- Job: seal the service opening in the side of a robot's connector box against dust and oil mist.
- Datum: the centre of the opening, x across and y up.
- Box: a flat machined land, 78 x 138 mm, round an opening of 52 x 110 mm with 8 mm corners. Four M4 threads at (±32, ±63).
- Cover: a flat steel panel, 78 x 138 x 2 mm with 6 mm corners, held by four M4 screws through this seal. It must not bow between screws that stand 126 mm apart.
- The panel comes off every few years for a battery change, and the seal should go back on.
- Indoors, no pressure difference.
- 400 a year.

The panel decides this seal. At 2 mm thick and with 126 mm between screws, it would bow over solid rubber and leak at mid-span. I choose closed-cell neoprene foam, which seals under light pressure and doesn't soak up oil mist. EPDM foam won't do, as it swells in oil. A 1.5 mm sheet pressed to about 1 mm takes up small unevenness.

The outline follows the panel, 78 x 138 with 6 mm corners, so nothing sticks out. The inside follows the 52 x 110 opening, which leaves a band 13 mm wide at the sides and 14 at the ends. Four 4.5 mm holes at (±32, ±63) pass the screws. At least 3.7 mm of foam stays between a hole and the nearest straight edge, so the holes don't tear out when the seal is lifted off.

It is cut from sheet on a knife plotter, with a punch for the screw holes, which needs no die at 400 a year. It must not be laser-cut: neoprene contains chlorine, and gives off corrosive, poisonous hydrogen chloride when it burns.

CAD program (build123d, mm):

```python
"""Panel gasket."""

import math
from build123d import *

FOAM_T = 1.5
PANEL_W = 78
PANEL_H = 138
CLEARANCE = {3: 3.4, 4: 4.5, 5: 5.5, 6: 6.6, 8: 9, 10: 11, 12: 13.5, 16: 18}


def grid(w, h):
    return [(u * w / 2, v * h / 2) for u, v in ((1, 1), (-1, 1), (-1, -1), (1, -1))]


def closed(plane, bends):
    """A face from its corners, each given as the point where it is entered, the heading there and the point where it is left."""
    edges = []
    for (enter, heading, leave), (following, *_) in zip(bends, bends[1:] + bends[:1]):
        if (leave - enter).length > 1e-6:
            edges.append(Edge.make_tangent_arc(enter, heading, leave))
        if (following - leave).length > 1e-6:
            edges.append(Edge.make_line(leave, following))
    face = Face(Wire(edges))
    return plane * (face if face.normal_at().Z > 0 else -face)


def outline(plane, corners):
    """A polygon of corners (x, y) or (x, y, radius)."""
    points, bends = [Vector(*c[:2]) for c in corners], []
    for k, (corner, point) in enumerate(zip(corners, points)):
        before, after = (point - points[k - 1]).normalized(), (points[(k + 1) % len(points)] - point).normalized()
        reach = corner[2] * math.tan(math.radians(before.get_angle(after)) / 2) if len(corner) > 2 else 0
        bends.append((point - before * reach, before, point + after * reach))
    return closed(plane, bends)


def rect(plane, x0, x1, y0, y1, r=0):
    return outline(plane, [(x0, y0, r), (x1, y0, r), (x1, y1, r), (x0, y1, r)])


def centred(plane, w, h, r=0, at=(0, 0)):
    return rect(plane, at[0] - w / 2, at[0] + w / 2, at[1] - h / 2, at[1] + h / 2, r)


def disc(plane, d, at=(0, 0)):
    return plane * Pos(*at) * Face(Wire.make_circle(d / 2))


PANEL_OPENING = (PANEL_W - 26, PANEL_H - 28, 8)
PANEL_SPOTS = grid(PANEL_W - 14, PANEL_H - 12)
outside = centred(Plane.XY, PANEL_W, PANEL_H, 6)
opening = centred(Plane.XY, *PANEL_OPENING)
spots = PANEL_SPOTS
thread = 4
thickness = FOAM_T

with BuildPart() as sheet:
    extrude(outside, thickness)
    extrude([*opening.faces(), *(disc(Plane.XY, CLEARANCE[thread], spot) for spot in spots)], thickness, mode=Mode.SUBTRACT)

result = sheet.part
```
